- Holds the lamp and the circuit board of an optical encoder on either side of a turning code disc, and keeps stray light out. 80 °C; 50,000 a year.
- z runs up from the flat metal seat. The seat has a pilot Ø16, 1 high, and two M2.5 threads at (±17.5, 0).
- Turning parts: hub Ø12 from z 1.5, flange Ø18 from z 6.3, disc Ø32 from z 7.5 to 8.5.
- Lamp: Ø4.7 can at (0, −13), base at z 1.5 with a Ø5.4 rim, top at z 6.5. Two leads, 2.54 apart, run out to radius 19.2 and up to the board.
- Board: Ø45, underside at z 11.5. Three 2.2 mm tapping screws at radius 19.6, at 90, 210 and 330°. Peg holes Ø2.1 at 30 and 150°. It must shift 0.3 each way for alignment. Under it, at (0, −13), hangs the detector, 7 × 6 × 2.
- Room: inside Ø52. From z 5.5 up to the board, contact pins and their wires on the +y side reach in to radius 22.9.

Lamp, disc and detector must stay in line at 80 °C, so one piece locates both lamp and board. PPS-GF40 holds its shape at that heat and moulds these details in one shot.

The carrier is a cup, 45 mm across, with a 2 mm floor and a closed wall that shuts out light. A 16.2 mm hole centres it on the pilot. The lamp sits in a boss 5 mm high, which ends below the hub's flange. Its rim and leads lie in recesses in the underside, so the floor still rests flat on the metal.

Three pillars carry the board at z 11.5. They stand 1.2 mm outside the disc's edge. Two more posts end in 1.5 mm pegs, which give the 2.1 mm holes their 0.3 mm of shift. No pillar stands at 270°, where the lamp's leads rise.

The part in FreeCAD (millimetres):

```python
"""Carrier. Holds the LED below the disc and the board above it, and keeps stray light out; z = 0 lies on the metal seat.

SEAT_Z, DISC_Z, BOARD_Z and LED_Z count from a point 57.5 below the seat.
"""

import math
import FreeCAD as App
import Part
from FreeCAD import Vector

MOULD_ROUND = 0.5
MOULD_PLAY = 0.2
DRAFT = 0.6
SEAT_Z = 57.5
SEAT_PILOT_D = 16
DISC_Z = 65
DISC_T = 1
TRACK_R = 13
DETECTOR, OPTICAL_GAP = (7, 6, 2), 1  # the light is collimated, and the gap is twice what the shaft can be pushed in
BOARD_Z = DISC_Z + DISC_T + OPTICAL_GAP + DETECTOR[2]
CARRIER_D, CARRIER_WALL, CARRIER_FLOOR, CARRIER_SCREW_R, CARRIER_HOLE = 45, 1.7, 2, 17.5, 2.9
PILLAR_R, PILLAR_D, PILLAR_HOLE, PILLAR_DEPTH, PEG_D, PEG_H = 19.6, 4.8, 1.8, 7, 1.5, 1.4
PILLAR_ANGLES = (90, 210, 330)
PEG_ANGLES = (30, 150)
LED_D = 4.7
LED_RIM_D = 5.4
LED_RIM = 0.3
LED_Z = 59
LED_BOSS_D = 7.4
LED_BOSS_H = 5
LEAD_D = 0.45
LEAD_PITCH = 2.54
LEAD_R = 19.2
LEAD_DROP = 0.7


def polar(radius, degrees):
    return radius * math.cos(math.radians(degrees)), radius * math.sin(math.radians(degrees))


def drafted(radius, height, base):
    """A round boss that narrows upwards by the draft."""
    return Part.makeCone(radius, radius - height * math.tan(math.radians(DRAFT)), height, base)


CARRIER_ANGLES = (0, 180)
CARRIER_SCREWS = [polar(CARRIER_SCREW_R, a) for a in CARRIER_ANGLES]
PILLARS = [polar(PILLAR_R, a) for a in PILLAR_ANGLES]
PEGS = [polar(PILLAR_R, a) for a in PEG_ANGLES]

high, wall_r = BOARD_Z - SEAT_Z, CARRIER_D / 2 - CARRIER_WALL
depth = high - CARRIER_FLOOR
carrier = drafted(CARRIER_D / 2, high, Vector(0, 0, 0))
floor_r = wall_r - depth * math.tan(math.radians(DRAFT))
carrier = carrier.cut(Part.makeCone(floor_r, wall_r, depth, Vector(0, 0, CARRIER_FLOOR)))
floor_edges = [e for e in carrier.Edges if abs(e.CenterOfMass.z - CARRIER_FLOOR) < 0.01]
carrier = carrier.makeFillet(MOULD_ROUND, floor_edges)

posts = [drafted(PILLAR_D / 2, depth, Vector(x, y, CARRIER_FLOOR)) for x, y in PILLARS]
# a post under each peg
posts += [drafted(PILLAR_D / 2 - 0.4, depth, Vector(x, y, CARRIER_FLOOR)) for x, y in PEGS]
carrier = carrier.fuse(posts).removeSplitter()
pegs = [Part.makeCone(PEG_D / 2, PEG_D / 2 - 0.05, PEG_H, Vector(x, y, high)) for x, y in PEGS]
led_boss = drafted(LED_BOSS_D / 2, LED_BOSS_H - CARRIER_FLOOR, Vector(0, -TRACK_R, CARRIER_FLOOR))
carrier = carrier.fuse(pegs + [led_boss]).removeSplitter()

holes = [Part.makeCylinder(PILLAR_HOLE / 2, PILLAR_DEPTH, Vector(x, y, high - PILLAR_DEPTH)) for x, y in PILLARS]
holes.append(Part.makeCylinder((SEAT_PILOT_D + MOULD_PLAY) / 2, CARRIER_FLOOR))
holes += [Part.makeCylinder(CARRIER_HOLE / 2, CARRIER_FLOOR, Vector(x, y, 0)) for x, y in CARRIER_SCREWS]
carrier = carrier.cut(holes)

lead_w = LEAD_PITCH + 1.6
slot = Part.makeBox(lead_w, 2.2, CARRIER_FLOOR, Vector(-lead_w / 2, -LEAD_R + 0.1 - 1.1, 0))
upright = [e for e in slot.Edges if e.BoundBox.ZLength > CARRIER_FLOOR / 2]
carrier = carrier.cut(slot.makeFillet(0.5, upright))

# the LED's rim and leads lie in the underside
carrier = carrier.cut(Part.makeCylinder(LED_RIM_D / 2 + 0.15, LED_Z + LED_RIM - SEAT_Z, Vector(0, -TRACK_R, 0)))
carrier = carrier.cut(Part.makeBox(lead_w, LEAD_R - TRACK_R, LED_Z - SEAT_Z - LEAD_DROP + LEAD_D,
                                   Vector(-lead_w / 2, -LEAD_R, 0)))
carrier = carrier.cut(Part.makeCone((LED_D + MOULD_PLAY) / 2 + 0.02, (LED_D + MOULD_PLAY) / 2 - 0.03, LED_BOSS_H,
                                    Vector(0, -TRACK_R, 0)))

result = carrier.removeSplitter()
Part.show(result)
```
